- Joins a printed pen holder to a robot's tool face.
- Datum: tool face, z = 0, pointing away from the robot.
- Tool face, to ISO 9409-1-50-4-M6: flat 63 mm across, centre recess 31.5 mm wide and 6.5 mm deep, four M6 threads on a 50 mm circle from 45°, 6 mm pin hole on that circle at 0°, 8 mm deep. Outside the flat the robot's face lies 6.5 mm further back.
- Pen holder: a round plug, 100.4 mm across and 13 mm long, whose shoulder, 102 mm across, rests at z = 48. It has three M4 inserts at z = 41, at 30°, 150° and 270°.
- Pen force: a knock of up to 50 N at its tip, about 145 mm from the tool face and 170 mm to the side of its axis.
- It must go back in the same position after a tool change.
- Its weight counts against the robot's payload.
- 500 a year.

The adapter is a thin cup, turned from 6061-T6 bar, drilled and anodised. It weighs about 135 g.

A 31.46 mm spigot, 6 mm long, centres it in the recess, and a pressed 6 mm dowel sets its angle, so it returns to the same place. Four M6 screws clamp a floor 5 mm thick. Only the 63 mm flat supports that floor, so it keeps its full thickness to a diameter of 64 mm. Beyond that a channel thins it to 2 mm, up to a stiff ring under the wall.

The wall is 1.6 mm thick and 104 mm across. The channel is weaker: the pen's knock, on a lever of at most √(145² + 170²) = 223 mm, puts 50 × 223 / (π × 32²) = 3.5 N/mm on its inner edge, about 6 × 3.5 × 8 / 2² = 42 MPa. The cup's 100.8 mm bore takes the plug with 0.2 mm all round, and three 4.5 mm holes let the M4 screws in from outside.

The adapter returns to its place, but the pen does not. Its holder covers the M6 screws and must come off at each tool change, and the M4 screws have 0.25 mm of play each way in their holes, so the tip can lie 0.25 × 170 / 52 = 0.8 mm to either side of its middle place, and come back up to 1.6 mm from where it was. The holder's designer is therefore asked for four 11 mm holes in its foot, over the M6 screws, which let their heads and a 5 mm key through, and for a foot 8 mm thick instead of 4 to make up for them. The holder's cradle leaves 82 mm above that foot, room for an ordinary key with an 80 mm arm. The holder then stays on the adapter and returns with it. Until that is done, the robot must be taught the tip's place again after each change.

The plug's 102 mm shoulder rests on the rim. A 0.4 mm bevel on the rim's inner edge, like that on the outer one, would leave it a strip 0.2 mm wide, and none at one side when the plug lies against the wall. The inner edge is therefore broken by only 0.1 mm, which leaves a flat from 101 to 103.2 mm across. The shoulder covers a strip 0.5 mm wide, and still 0.3 mm at the narrow side, where the knock presses with about 50 × 223 / (π × 51² × 0.3) = 4.5 MPa, little for a printed plug. The model below shows only the adapter, not the holder's foot.

CAD program (CadQuery, mm):

```python
"""Tool adapter."""

import cadquery as cq


class Sizes(dict):
    """A named list of sizes; it takes over those of a list given first."""

    def __getattr__(self, name):
        return self[name]


PLAY = 0.02
LEAD_IN = 0.4
CLEARANCE = {4: 4.5, 6: 6.6}
DOWEL_UNDER = 0.02  # off the reamer for a dowel that is pressed in

FLANGE = Sizes(recess_r=15.75, bolt_r=25, pin=6)
ADAPTER = Sizes(radius=52, spigot=6, bore=14, wall=1.6, floor=5, boss=32, channel=16, web=2, length=48, screw_z=41, angles=(30, 150, 270),
                rim_break=0.1)  # off the rim's inner edge: no more, as the holder's shoulder rests beside it


def tool_adapter_section():
    """A half section (r, z), anticlockwise, with a lead-in on each square outside corner."""
    a, pilot = ADAPTER, FLANGE.recess_r - PLAY
    inner = a.radius - a.wall
    return [
        (a.bore, -a.spigot + LEAD_IN), (a.bore + LEAD_IN, -a.spigot),
        (pilot - LEAD_IN, -a.spigot), (pilot, -a.spigot + LEAD_IN),
        (pilot, 0),
        (a.radius - LEAD_IN, 0), (a.radius, LEAD_IN),
        (a.radius, a.length - LEAD_IN), (a.radius - LEAD_IN, a.length),
        (inner + a.rim_break, a.length), (inner, a.length - a.rim_break),
        (inner, a.floor),
        (a.bore + LEAD_IN, a.floor), (a.bore, a.floor - LEAD_IN),
    ]


a, f = ADAPTER, FLANGE

adapter = cq.Workplane("XZ").polyline(tool_adapter_section()).close().revolve(360, (0, 0, 0), (0, 1, 0))

channel = cq.Workplane("XY", origin=(0, 0, a.web)).circle(a.boss + a.channel).circle(a.boss).extrude(a.floor - a.web)
bolt_holes = cq.Workplane("XY").polarArray(f.bolt_r, 45, 360, 4).circle(CLEARANCE[6] / 2).extrude(a.floor)
dowel_hole = cq.Workplane("XY").center(f.bolt_r, 0).circle((f.pin - DOWEL_UNDER) / 2).extrude(a.floor)
adapter = adapter.cut(channel).cut(bolt_holes).cut(dowel_hole)

screw_hole = (
    cq.Workplane("YZ", origin=(a.radius - a.wall - 1, 0, a.screw_z))
    .circle(CLEARANCE[4] / 2)
    .extrude(a.wall + 1.5)
)
for angle in a.angles:
    adapter = adapter.cut(screw_hole.rotate((0, 0, 0), (0, 0, 1), angle))

result = adapter
```
